Between the two windings of a dry-type transformer coil stands an insulating tube, on which the outer winding is wound directly. The inner winding measures 152 × 156 mm outside with corners of 21.5 mm radius, and sticks 20 mm thick stand on its flat sides to keep a cooling duct open up to the tube; both windings are 280 mm tall, level with each other and centred between yokes 340 mm apart. An insulating collar 20 mm tall fills the margin at each end of both windings; the outer winding's collars are wound on the tube too. The windings are tested against each other at 3 kV and need at least 6.3 mm of creepage, the hot spot may reach 145 °C, and the outer winding weighs 24 kg; 900 tubes a year.

The duct sets the bore: 20 mm round a 152 × 156 mm coil gives 192 × 196 mm. The corner radius of 41.5 mm keeps the duct the same width round the corners and lets stiff copper strip bend over the outside without kinking.

The collars set the height. The tube is 320 mm tall, ends level with them and stands 20 mm proud of the windings at each end. Along its own surface the path is 20 mm up, 2 mm over the edge and 20 mm down, or 42 mm. Creepage alone would not ask for this: with the tube level with the windings, the 20 mm duct and the 2 mm edge would already give 22 mm against the 6.3 mm needed. It still ends 10 mm short of each yoke, so air can enter and leave the duct.

Glass cloth and resin, wound and cured on a mandrel, make a seamless tube of this rounded shape without a mould. The wall is only 2 mm because the mandrel stays inside while the outer winding goes on and takes the pull of the strip. Later, varnish bonds tube, sticks and winding together.

The part in build123d (millimetres):

```python
"""Barrier. A rigid tube that carries the primary and stands one collar proud of both windings."""

from build123d import *

LIMB = 110
STACK = 114
WINDING_H = 280
COLLAR = 20
WEDGE_T = 2
FORMER_T = 3
BUILD = 16
DUCT = 20
BARRIER_T = 2
COIL_H = WINDING_H + 2 * COLLAR
SECONDARY_AT = WEDGE_T + FORMER_T  # each layer's distance from the limb
DUCT_AT = SECONDARY_AT + BUILD


def frame(length, width, band, thickness, corner):
    """A band of even width round an opening of length x width."""
    with BuildPart() as p:
        with BuildSketch():
            RectangleRounded(length + 2 * band, width + 2 * band, corner + band)
            RectangleRounded(length, width, corner, mode=Mode.SUBTRACT)
        extrude(amount=thickness)
    return p.part


distance = DUCT_AT + DUCT
thickness = BARRIER_T
height = COIL_H

result = frame(LIMB + 2 * distance, STACK + 2 * distance, thickness, height, distance + 0.5)
```
